- Cross member in a mower's tail, which holds the swivel of its trailing rear wheel.
- Datum: the swivel's upright axis.
- An upright swivel tube, 56 mm across, passes through it and is fixed to it.
- A 4 mm deck sheet lies on its top and two bumper stays lie under it, with 40 mm between them.
- The tail is 502 mm wide. The deck sheet passes the load on to the chassis at both sides.
- An M10 bolt clamps deck, beam and bumper stay together 232 mm each side of the axis and 22 mm ahead of it. A 16 mm sleeve stands round each bolt inside the beam.
- Worst load: 3 kN upward from the wheel, 118 mm off the axis in any direction.
- Outdoors, painted. 300 a year.

The load bends the beam at its middle, just where the swivel tube takes most of the metal away. Taking it as held at its ends, 3 kN on 502 mm gives 376 N m, and the wheel's offset adds up to 177 N m when it swings sideways.

I use box tube of 80 x 40 x 4 mm in S235. The 40 mm height fills the space between deck and stays. The 80 mm width leaves 12 mm of top and bottom wall on each side of the tube's hole. That section has about 3,900 mm³, so the stress is 553 N m / 3,900 mm³ = 142 MPa, before the welded tube and deck help.

The tube is sawn to 502 mm. The 56.2 mm hole is milled through both walls in one go, which keeps the swivel upright for welding. Two 11 mm holes take the bumper bolts; their sleeves clear the side wall by 6 mm.

CAD program (CadQuery, mm):

```python
"""Tail beam."""

import cadquery as cq

SIDES = (-1, 1)
CLEAR = {3: 3.4, 4: 4.5, 5: 5.5, 6: 6.6, 8: 9, 10: 11, 12: 13}
RAIL = 40
RAIL_WALL = 4
TAIL_Y = 252
TAIL_SHIM = 1
TAIL_HALF = TAIL_Y - TAIL_SHIM  # shims of 0.5 to 2 take up what the welded frame is off by
CASTER_X = 1068
BEAM_W = 80
SWIVEL_D = 56
BUMPER_BOLT = (1046, 232)

bore = cq.Workplane("XY").box(2 * TAIL_HALF, BEAM_W - 2 * RAIL_WALL, RAIL - 2 * RAIL_WALL)

beam = (
    cq.Workplane("XY")
    .box(2 * TAIL_HALF, BEAM_W, RAIL)
    .edges("|X")
    .fillet(RAIL_WALL)
    .cut(bore)
    .copyWorkplane(cq.Workplane("XY", origin=(0, 0, RAIL / 2)))
    .hole(SWIVEL_D + 0.2)
    .pushPoints([(side * BUMPER_BOLT[1], CASTER_X - BUMPER_BOLT[0]) for side in SIDES])
    .hole(CLEAR[10])
)

result = beam
```
